Halfway along each track of a slope mower, a wheel presses the rubber track to the ground. Its fixed axle lies 55 mm above the track's running rib, which is 22 mm wide. Guide horns 17 mm high stand on both sides of the rib, 26 mm apart at the running face and about 32 mm at their tips; they keep the track in line. The wheel turns on two 6203-2RS bearings, 17 × 40 × 12 mm. A shoulder on the axle holds their inner rings 20 mm apart. The surrounding beam is 72 mm wide inside, and the wheel's top rises through an opening 136 × 40 mm. On a 45° side slope the whole 140 kg machine may cross a bump on this one wheel: 970 N radially and 970 N sideways, doubled for shock. Mud, sand and water are constant. We need 800 a year, two per machine.

The axle height fixes the radius at 55 mm, and the running rib sets the 22 mm rim. That leaves about 2 mm to the horns on each side. The flanks widen slowly from rim to hub, much as the gap between the horns does, so the wheel stays clear down to their tips. The 52 mm hub lies 12 mm inside the tips and can be wider: 44 mm, the two bearings plus the 20 mm between them.

Each bearing presses into a 39.98 mm seat and stops against a shoulder with a 34 mm bore. Side loads therefore go through solid metal instead of a retaining ring. The sideways push also tilts the wheel, so the worse bearing sees 0.97 + 1.94 × 55 / 32 = 4.3 kN, just under its static rating of about 4.7 kN.

At 800 a year I turn it from 6061-T6 bar in two set-ups; a casting would need tooling and its seats would still need turning. Bare aluminium doesn't rust in wet grass.

The model, in CadQuery:

```python
"""Roller."""

import cadquery as cq

LEAD_IN = 0.5
ROLLER_R = 55
RIM_W = 22
HUB_D = 52
HUB_W = 44
BEARING_D = 40
BEARING_W = 12
SEAT_D = BEARING_D - 0.02

radius = ROLLER_R

seat, half = HUB_W / 2 - BEARING_W, HUB_W / 2
side = [(BEARING_D / 2 - 3, seat), (SEAT_D / 2, seat), (SEAT_D / 2, half - LEAD_IN), (SEAT_D / 2 + LEAD_IN, half), (HUB_D / 2 - 1, half),
        (HUB_D / 2, half - 1), (HUB_D / 2, 15), (radius - 2, RIM_W / 2), (radius, RIM_W / 2 - 2)]

result = (
    cq.Workplane("XZ")
    .polyline(side + [(r, -z) for r, z in reversed(side)])
    .close()
    .revolve(360, (0, 0), (0, 1))
)
```
